A palm presses this knob down to push the filter of a French press through the coffee, with up to 40 N, and fingers lift it again. It goes on a steel rod 5 mm in diameter that ends in a shoulder with a 7 mm length of M4 thread above it. At the end of the stroke the knob's lower end lands, level with that shoulder, on a plastic neck 12 mm across, which stands 3 mm above a domed lid. Above the shoulder there is 20 mm of height. It should be black, feel cool over steam at 96 °C and survive many removals for washing. The yearly number is 200,000.

I mould it in polypropylene, which stays cool to the touch. A thread cut in plastic would wear with repeated removal, so the stem is moulded round a brass M4 insert, 5 mm across and 8 mm long, which takes the whole thread and bears on the rod's shoulder.

The head is 36 mm across and domed for the palm; the total height is 19.3 mm. The stem is 10.3 mm in diameter, so it lands within the neck's 12 mm. It is 5.5 mm long, which with the neck gives 8.5 mm under the head for lifting fingers.

A solid head would sink and cool slowly. It is cored out from below to a 2.6 mm top wall, with six ribs, 1.3 mm thick, between stem and rim. A 3 mm hole cores the stem above the insert. Its pin has to pass through the insert, and the M4 thread leaves 3.24 mm.

CAD program (FreeCAD, mm):

```python
"""Knob."""

import math

import FreeCAD as App
import Part
from FreeCAD import Vector

DRAFT = 1
KNOB_D, KNOB_H, KNOB_EDGE_R, STEM_D, STEM_H = 36, 19.3, 3.2, 10.3, 5.5
KNOB_WALL, KNOB_CORE_D, KNOB_RIBS, RIB_T = 2.6, 28, 6, 1.3  # cored out from below
INSERT_D, INSERT_L = 5, 8  # brass insert M4, moulded in
STEM_CORE_D = 3  # cores the stem out above the insert; its pin passes the crests of the insert's thread

ORIGIN, AXIS = Vector(0, 0, 0), Vector(0, 0, 1)


def knob_hollow():
    """The pockets between the ribs under the knob's head."""
    r = KNOB_CORE_D / 2
    top = KNOB_H - KNOB_WALL
    rim_r, rim_z = r - 0.2, STEM_H + KNOB_EDGE_R + 1
    # the roof is an arc about the axis, level at its crown
    roof_r = (rim_r**2 + (top - rim_z) ** 2) / (2 * (top - rim_z))
    half = math.asin(rim_r / roof_r) / 2
    roof_mid = Vector(roof_r * math.sin(half), 0, top - roof_r * (1 - math.cos(half)))
    crown, rim = Vector(0, 0, top), Vector(rim_r, 0, rim_z)
    roof = Part.Arc(crown, roof_mid, rim).toShape()
    sides = Part.makePolygon([rim, Vector(r, 0, STEM_H), Vector(0, 0, STEM_H), crown])
    hollow = Part.Face(Part.Wire([roof] + sides.Edges)).revolve(ORIGIN, AXIS, 360)
    hollow = hollow.cut(Part.makeCylinder(STEM_D / 2 - 1.5, KNOB_H))

    # ribs get thinner towards their open lower edge
    rib_z = STEM_H + 1
    t_top = RIB_T / 2
    t_low = t_top - (KNOB_H - rib_z) * math.tan(math.radians(DRAFT / 2))
    section = [(-t_low, rib_z), (t_low, rib_z), (t_top, KNOB_H), (-t_top, KNOB_H), (-t_low, rib_z)]
    rib = Part.Face(Part.makePolygon([Vector(-KNOB_D / 2, y, z) for y, z in section]))
    rib = rib.extrude(Vector(KNOB_D, 0, 0))
    for k in range(KNOB_RIBS // 2):
        hollow = hollow.cut(rib.rotated(ORIGIN, AXIS, 360 / KNOB_RIBS * k))
    edges = [e for e in hollow.Edges if e.CenterOfMass.z > STEM_H + KNOB_EDGE_R + 0.5]
    return hollow.makeFillet(0.5, edges)


edge_a = math.radians(122 - 90)  # where the rounded edge runs into the dome
edge_x = KNOB_D / 2 - KNOB_EDGE_R


def edge_point(a):
    """The point of the rounded edge at angle a."""
    return Vector(
        edge_x + KNOB_EDGE_R * math.cos(a),
        0,
        STEM_H + KNOB_EDGE_R + KNOB_EDGE_R * math.sin(a),
    )


edge_end = edge_point(edge_a)
bottom, edge_start, crown = Vector(0, 0, STEM_H), Vector(edge_x, 0, STEM_H), Vector(0, 0, KNOB_H)

dome = Part.BSplineCurve()
dome.interpolate(
    Points=[edge_end, crown],
    InitialTangent=Vector(-math.sin(edge_a), 0, math.cos(edge_a)),
    FinalTangent=Vector(-1, 0, 0),
)
profile = Part.Wire(
    [
        Part.LineSegment(bottom, edge_start).toShape(),
        Part.Arc(edge_start, edge_point((edge_a - math.pi / 2) / 2), edge_end).toShape(),
        dome.toShape(),
        Part.LineSegment(crown, bottom).toShape(),
    ]
)
knob = Part.Face(profile).revolve(ORIGIN, AXIS, 360)
knob = knob.cut(knob_hollow())
stem = Part.makeCone(STEM_D / 2 - 0.1, STEM_D / 2 + 0.1, KNOB_H - KNOB_WALL + 0.5)
knob = knob.fuse(stem)
knob = knob.cut(Part.makeCylinder(INSERT_D / 2, INSERT_L))
stem_core = Part.makeCone(
    STEM_CORE_D / 2,
    STEM_CORE_D / 2 - 0.15,
    KNOB_H - KNOB_WALL - INSERT_L,
    Vector(0, 0, INSERT_L),
)
knob = knob.cut(stem_core)

result = knob
Part.show(result)
```
